Drawer handles in a tool cabinet are sawn from a hollow section, and the cut ends are sharp. This part closes the right-hand end. Sizes are down from the handle's top.

- Handle end: an upright leg 6 mm thick and 34 mm high, with an arm 5 mm high along its top that reaches back to 21.2 mm from the leg's front. From the arm's rear edge a lip 1.2 mm thick hangs to 15 mm down.
- The leg's hollow is 3.2 x 31.2 mm, centred 17 mm down, with 1.4 mm walls.
- A 5 mm hole goes through the leg's rear wall, 16 mm in from the end and 23 mm down.
- The cabinet's post is 4 mm beyond the handle's end and must not be touched.
- Pushed on by hand, without tools or glue, and it stays on when knocked.
- Oil, damp and frost; 16,000 a year.

Snapping in without tools calls for a springy plastic, and 16,000 a year pays for a mould, so this is injection moulded ABS.

A 2 mm plate covers the cut end of the leg and the arm. It follows their hooked outline 0.3 mm oversize, so their sawn edge stays hidden, and leaves 2 mm to the post. Its edge has 2 degrees of draft.

That outline alone stops 5.3 mm down behind the leg, and would leave the lowest 9.7 mm of the lip's sawn end bare and sharp. So a tab, 2 mm wide and as thick as the plate, runs on down over the lip's end to 15.3 mm. The drawer's front lies against the lip and reaches 1.5 mm past the handle's end, so the tab starts 0.2 mm behind it. The 0.2 mm of sawn end that this leaves bare lies in the slot between the two, too narrow for a finger.

Two tongues, 8 mm long and 0.2 mm smaller than the hollow, keep the cap square. Between them a finger 6 mm wide and 1.4 mm thick reaches in along the rear wall. Its barb stands 0.7 mm into the hole, with its catching face 14.1 mm from the plate. To pass the wall the finger bends 0.7 mm, a strain of about 1.5 x 1.4 x 0.7 / 14.1² = 0.7%, which ABS takes easily. The barb's sloped front bends the finger as the cap goes in.

A slide in the mould forms the space behind the finger.

The part in OpenSCAD (millimetres):

```openscad
// Right cap. Two tongues place it in the pull's hollow; between them a finger snaps its barb into the pull's hole.

$fn = 96;
eps = 0.01;

BARB = 0.7;
FRONT_T = 18;
PULL_H = 34;
PULL_PROUD = 2;
PULL_TOP = 5;
PULL_LEG = 6;
CAP_T = 2;
PULL_WALL = 1.4;
LIP_T = 1.2;  // the pull's rear lip
LIP_H = 15;
TONGUE_L = 8;  // on the cap
FINGER_W = 6;
FINGER_T = 1.4;
CATCH_IN = 16;  // the hole for the cap's barb
CATCH_DROP = 23;
CATCH_D = 5;

wall = PULL_LEG - PULL_PROUD - PULL_WALL;
catch = CATCH_D / 2 - CATCH_IN - 0.6;

// A block from corner a to corner b, with rounded corners and drafted sides.
module drafted_block(a, b, r, h, taper) {
    hull()
        for (x = [a.x + r, b.x - r], y = [a.y + r, b.y - r])
            translate([x, y, 0])
                cylinder(h = h, r1 = r, r2 = r - h * tan(taper));
}

// The hooked outline that the pull and its caps share.
module pull_outline(h, taper, grow = 0) {
    y0 = -PULL_PROUD - grow;
    y1 = FRONT_T + LIP_T + grow;
    leg = PULL_LEG - PULL_PROUD + grow;
    foot = -PULL_H - grow;
    under = -PULL_TOP - grow;
    r = 0.6 + grow;

    drafted_block([y0, foot], [leg, grow], r, h, taper);
    drafted_block([y0, under], [y1, grow], r, h, taper);

    // fillet in the hook's inner corner
    difference() {
        translate([leg - r, under - r, 0])
            cube([2 * r, 2 * r, h]);
        translate([leg + r, under - r, -eps])
            cylinder(
                h = h + 2 * eps,
                r1 = r - eps * tan(taper),
                r2 = r + (h + eps) * tan(taper)
            );
    }
}

module pull_hollow(h, taper, grow = 0) {
    middle = [-PULL_H / 2, PULL_LEG / 2 - PULL_PROUD];
    size = [PULL_H - 2 * PULL_WALL + grow, PULL_LEG - 2 * PULL_WALL + grow];
    drafted_block(middle - size / 2, middle + size / 2, 0.8 + grow / 2, h, taper);
}

module cap() {
    rotate([90, 0, 90])
        pull_outline(CAP_T, 2, 0.3);
}

// tab over the end of the lip, 0.2 clear of the drawer's front
module tab() {
    tab_y = FRONT_T + 0.2;
    tab_top = -PULL_TOP / 2;
    tab_foot = -LIP_H - 0.3;
    rotate([90, 0, 90])
        drafted_block([tab_y, tab_foot], [tab_y + CAP_T, tab_top], 0.5, CAP_T, 2);
}

// tongues
module tongues() {
    taper = 1;
    gap = (FINGER_W + 5) / 2;
    gap_end = gap + TONGUE_L * tan(taper);
    rotate([0, -90, 0])
        difference() {
            translate([0, 0, -eps])
                pull_hollow(TONGUE_L + eps, taper, -0.2);
            // room for the finger, wider towards the tips
            translate([-CATCH_DROP, 0, 0])
                rotate([90, 0, 0])
                    linear_extrude(PULL_LEG, center = true)
                        polygon([
                            [-gap, -2 * eps],
                            [gap, -2 * eps],
                            [gap_end, TONGUE_L + eps],
                            [-gap_end, TONGUE_L + eps]
                        ]);
        }
}

// finger
module finger() {
    finger_l = 3.5 - catch;
    draft = finger_l * tan(0.6);
    rotate([0, -90, 0])
        translate([-CATCH_DROP, wall - 0.1 - FINGER_T / 2, -eps])
            linear_extrude(
                finger_l + eps,
                scale = [1 - 2 * draft / FINGER_W, 1 - 2 * draft / FINGER_T]
            )
                square([FINGER_W, FINGER_T], center = true);
}

// barb
module barb() {
    translate([catch, wall, -CATCH_DROP])
        linear_extrude(2 * 1.2, center = true)
            polygon([[0, -0.6], [0, BARB], [-0.8, BARB], [-3.4, -0.35], [-3.4, -0.6]]);
}

union() {
    cap();
    tab();
    tongues();
    finger();
    barb();
}
```
